Eight small amplifiers sit in a foam ring inside each prosthetic arm, close to the skin electrodes, so we need 320 of these a year. Design the lower half of the enclosure. The upper half closes it on a plane through the middle of both cables, and the inside is then filled with potting compound.

The board is 26 × 12.8 × 0.8 mm with 2 mm corners and lies in this half. At one end a flat cable of 2.9 × 1 mm leaves along the centre line, at the other a round lead of up to 2.5 mm. Once closed, the amplifier is pushed into a soft foam pocket beside others; keep it within 40 × 17 × 6 mm and free of edges that catch on foam or leads. It sees sweat and up to 45 °C, but hardly any load.

Potting will carry the board and grip the cables, so this half is mainly a thin tray. I print it in resin, which holds a 0.8 mm wall and small cable grooves cleanly; 320 a year doesn't call for a mould.

The outline is 35 × 15 mm. At each end it slopes in to a neck 6 mm wide, which supports the cable where it leaves and gives the foam no square shoulder to catch on. Corners are rounded.

The tray is 2.5 mm high with a cavity 1.3 mm deep, so the board lies 0.5 mm below the joint. That leaves a 1.2 mm floor, as much as the radius round the bottom edge; the rounding ends where the cavity begins, and the side wall keeps its full thickness.

Half of each cable's opening is cut in the rim: a groove 3.3 mm wide and 0.75 deep for the flat one, and a half-round of 1.35 mm radius for the other.

The closed case can't be properly filled through the gaps round the centred cables, which are only 0.25 mm at the flat one and 0.1 mm at a 2.5 mm lead. So this half has a 1.5 mm filling hole through the floor on the centre line, 14.6 mm from the middle toward the flat cable, which clears the end of the board by 0.85 mm; with that end held up, the air leaves round the flat cable. The gap round the other lead is then at the bottom, and must be stopped with putty until the compound has set. The compound is wiped flush at the hole, so that nothing there catches on the foam.

The part in build123d (millimetres):

```python
"""Amplifier case."""

from build123d import *

AMP_L, AMP_W, AMP_H, AMP_NOSE_W, AMP_NOSE_L, AMP_TAPER, AMP_WALL = 35, 15, 5, 6, 2.4, 2.4, 0.8
AMP_BOARD_Z = -1.3
AMP_FILL_X, AMP_FILL_D = -14.6, 1.5  # filling hole for the potting compound, clear of the board's end


def amplifier_outline(inset, z):
    """A body with sloping shoulders, and a neck round the cable at each end."""
    neck = AMP_L / 2 - AMP_NOSE_L
    quarter = [(neck - AMP_TAPER, AMP_W / 2), (neck, AMP_NOSE_W / 2), (AMP_L / 2, AMP_NOSE_W / 2)]
    half = [*((x, -y) for x, y in quarter), *quarter[::-1]]
    face = Face(Wire.make_polygon([(side * x, side * y, z) for side in (1, -1) for x, y in half]))
    outline = face.fillet_2d(1.3, face.vertices()).outer_wire()
    face = Face(outline.offset_2d(-inset) if inset else outline)
    return face if face.normal_at().Z > 0 else -face


side = -1

with BuildPart() as part:
    extrude(amplifier_outline(0, 0), side * AMP_H / 2)
    fillet(part.edges().group_by(Axis.Z)[-(side > 0)], 1.2)
    extrude(amplifier_outline(AMP_WALL, 0), AMP_H / 2 - AMP_WALL if side > 0 else AMP_BOARD_Z, mode=Mode.SUBTRACT)
    with Locations((-AMP_L / 2, 0, 0)):
        Box(4, 3.3, 1.5, mode=Mode.SUBTRACT)
    with Locations(Pos(X=AMP_L / 2) * Rot(Y=90)):
        Cylinder(1.35, 4, mode=Mode.SUBTRACT)
    with Locations((AMP_FILL_X, 0, 0)):
        Hole(AMP_FILL_D / 2)

result = part.part
```
